A light plate pushes a stack of bags forward on two parallel pins, and each pin needs a guide in the beam behind it. Measure from the beam's rear face: the beam is 35.5 mm thick, with an 11.00 mm hole right through for your part. The pin is 5.8 mm in diameter and slides 25 mm. A coil spring, 10 mm outside and 8.8 mm inside, surrounds the pin at the front; its rear end must rest 15.5 mm from the datum. When pushed right back, the plate lies against the beam's front face. Each spring gives at most about 3 N. The bags may press on the plate as far as 26 mm from the pin's axis, and it still mustn't jam. Paper dust, no oil. 120 a year.

Jamming decides the length. A guide binds when it is shorter than twice the friction times the load's offset: 2 × 0.3 × 26 = 16 mm. The 15.5 mm behind the spring would be on the edge, so I carry the guide forward inside the spring and make it 35 mm long. It ends 0.5 mm short of the beam's front face and never meets the plate.

The rear 15.5 mm is 11.06 mm in diameter and presses into the hole. Its step is the spring's seat. The nose in front is 8.4 mm, which clears the spring's 8.8 mm inside and still leaves a 1.2 mm wall round the 6 mm bore. The pin has 0.2 mm of play, so dust doesn't stop it.

Acetal slides on steel without oil. The bush is turned from rod, with small chamfers at the press end and the nose.

The part in build123d (millimetres):

```python
"""Pusher bush. It guides its pin through the whole beam; the spring lies round its nose and stands on its step."""

from build123d import *

LEAD_IN = 0.4
PIN_D = 6
HOOD_T = 1.5
BED_U = 40
BED_T = 3
BEAM_U = BED_U - BED_T
SPRING_POCKET = 20
SLEEVE_D, SLEEVE_PRESS, SLEEVE_NOSE, SLEEVE_L = 11, 0.06, 8.4, 35  # the bushes of the pusher's pins


def outline(points, radius=0):
    with BuildSketch() as shape:
        with BuildLine():
            Polyline(*points, close=True)
        make_face()
        if radius:
            fillet(shape.vertices(), radius)
    return shape.sketch


def turned(points, mode=Mode.ADD):
    revolve(Plane.XZ * outline(points), axis=Axis.Z, mode=mode)


bore, nose, r, step = PIN_D / 2, SLEEVE_NOSE / 2, (SLEEVE_D + SLEEVE_PRESS) / 2, BEAM_U - SPRING_POCKET - HOOD_T
with BuildPart() as bush:
    turned([(bore, 0), (r, 0), (r, step - LEAD_IN), (r - LEAD_IN, step), (nose, step), (nose, SLEEVE_L - LEAD_IN), (nose - LEAD_IN, SLEEVE_L), (bore, SLEEVE_L)])

result = bush.part
```
